A 200 W braking resistor is mounted on a 60 mm high steel bar behind a control cabinet, and we want a barrier that keeps its heat off the cabinet and closes the open back of its slotted cover. The resistor and its cover are centred 60 mm to the right of the middle of the bar's length, as seen from the cabinet's door. From that centre, the M4 threads for the resistor are 100 mm to either side and those for the cover 186 mm, all at the bar's mid-height; the cover's box is 340 wide, with side flanges out to 200 mm, and reaches from 45 mm below the bar's middle to 85 mm above. The resistor stands on 10 mm spacers, fingers must not get in, and 60 are made a year.

A single flat sheet between the bar and the resistor does both jobs. It stops the radiant heat, and it is the cover's missing back wall.

It follows the cover: 400 wide to lie under both flanges, and 130 high, from 45 below to 85 above. So no gap is left for a finger. The bar itself is only 60 high and couldn't close that opening.

The four 4.5 mm holes use the screws that are there anyway. The inner pair goes through with the resistor and its spacers, the outer pair with the cover, and the sheet needs no fixings of its own. The spacers keep 10 mm of air between it and the resistor.

It carries no load, so 1.5 mm is enough to stay flat between the screws. Galvanised steel stands the warmth without paint that could discolour. It is laser-cut, with 3 mm corners.

CAD program (CadQuery, mm):

```python
"""Resistor shield. It shuts the guard at the back, and keeps the heat off the cabinet; y is up."""

import cadquery as cq

RESISTOR_SCREW_X = 100
GRILLE_L = 400
GRILLE_ABOVE = 85
GRILLE_BELOW = 45
GRILLE_SCREW_X = 186
SHEET_T = 1.5
CLEAR = {3: 3.4, 4: 4.5, 5: 5.5, 6: 6.6, 8: 9, 10: 11, 12: 13.5, 16: 17.5}
BOTH = (-1, 1)

GRILLE_H, GRILLE_MID = GRILLE_ABOVE + GRILLE_BELOW, (GRILLE_ABOVE - GRILLE_BELOW) / 2

shield = (
    cq.Workplane("XY")
    .center(0, GRILLE_MID)
    .rect(GRILLE_L, GRILLE_H)
    .extrude(SHEET_T)
    .edges("|Z")
    .fillet(3)
    .faces(">Z")
    .workplane(origin=(0, 0, SHEET_T))
    .pushPoints([(s * x, 0) for s in BOTH for x in (RESISTOR_SCREW_X, GRILLE_SCREW_X)])
    .hole(CLEAR[4])
)

result = shield
```
